A gearmotor of 25 kg rides on the end of a drive shaft by its hollow output and needs something to stop it from turning. Datum is the shaft's axis; "in" means towards the middle of the deck. The gear case offers two M10 threads in its flat face, one 141 mm in and 92 mm down, the other 92 mm in and 141 mm down. The nearest structure is a welded deck beam, whose outer face stands 262 mm in and runs from 96 mm below the axis to 4 mm above, with rounded corners.

Torque is up to 240 N m, either way. Stay 90 mm clear of the axis, for the shaft's bearing, and no lower than 180 mm below it. Six a year.

The shaft already carries the gearmotor, so the bracket only reacts torque. A single flat plate does it: one edge welded to the beam, the gear case screwed to its face.

The point midway between the two threads lies 165 mm from the shaft, so 240 N m becomes 1.45 kN. Where the plate meets the beam I make it 70 mm high, from 81 to 11 mm below the axis, on the flat of the beam's face. The force bends that root with about 76 N m, and on 70 x 12 mm that is only 8 MPa. Stress does not govern.

The outline runs straight from the root to 24 mm radii near the screws. It keeps 113 mm from the shaft and ends 165 mm below it. I laser-cut it from S355 plate with two 11 mm clearance holes, so the screws can settle to the case before they are tightened.

CAD program (CadQuery, mm):

```python
"""Transfer bracket."""

import math
import cadquery as cq

CLEAR = {4: 4.5, 5: 5.5, 6: 6.6, 8: 9, 10: 11, 12: 13.5, 16: 17.5, 20: 22}  # ISO 273 medium
PLATE_T = 12
HIGH_Z = 460
OUTER_ARM_X = 655
ROLLER_D = 100
HIGH_TRACK = (70, 25)
DECK_BEAM = (100, 100, 8)
DECK_BEAM_BOTTOM = HIGH_Z + ROLLER_D / 2 + HIGH_TRACK[1]
DECK_BEAM_TOP = DECK_BEAM_BOTTOM + DECK_BEAM[1]
CHAIN_PITCH = 19.05
CHAIN_LINKS = 218
TEETH = 15
SHAFT_X = (CHAIN_LINKS - TEETH) * CHAIN_PITCH / 4
SHAFT_Z = 631
TRANSFER_GEAR_ANGLE = 45
TRANSFER_BOLTS = [(165, -35), (165, 35)]


def swung(point, angle):
    """A point of a plane, turned about its origin."""
    turn = math.radians(angle)
    return point[0] * math.cos(turn) - point[1] * math.sin(turn), point[0] * math.sin(turn) + point[1] * math.cos(turn)


def outline_round(plane, *stations):
    """The outline that runs anticlockwise round circles (u, v, r) and through corners (u, v)."""
    rounds = [(cq.Vector(s[0], s[1]), s[2] if len(s) > 2 else 0) for s in stations]
    pairs = list(zip(rounds, rounds[1:] + rounds[:1]))
    normals = [math.degrees(math.atan2((b - a).y, (b - a).x) - math.acos((ra - rb) / (b - a).Length)) for (a, ra), (b, rb) in pairs]
    first, r = rounds[0]
    start = first + cq.Vector(*swung((r, 0), normals[-1]))
    outline = cq.Workplane(plane).moveTo(start.x, start.y)
    for k, ((a, ra), (b, rb)) in enumerate(pairs):
        if ra:
            middle = normals[k - 1] + (normals[k] - normals[k - 1]) % 360 / 2
            through = a + cq.Vector(*swung((ra, 0), middle))
            end = a + cq.Vector(*swung((ra, 0), normals[k]))
            outline = outline.threePointArc((through.x, through.y), (end.x, end.y))
        end = b + cq.Vector(*swung((rb, 0), normals[k]))
        outline = outline.lineTo(end.x, end.y)
    return outline.close()


def transfer_bolts():
    """Where the gear unit is screwed to its bracket: x and z from the shaft."""
    return [swung((u, v), 180 + TRANSFER_GEAR_ANGLE) for u, v in TRANSFER_BOLTS]


face = OUTER_ARM_X + DECK_BEAM[0] / 2 - SHAFT_X
upper, lower = sorted(transfer_bolts(), key=lambda p: -p[1])
bracket = (
    outline_round("XZ", (face, DECK_BEAM_BOTTOM + 15 - SHAFT_Z), (*lower, 24), (upper[0] + 40, upper[1], 24), (face, DECK_BEAM_TOP - 15 - SHAFT_Z))
    .pushPoints([upper, lower])
    .circle(CLEAR[10] / 2)
    .extrude(PLATE_T / 2, both=True)
)

result = bracket
```
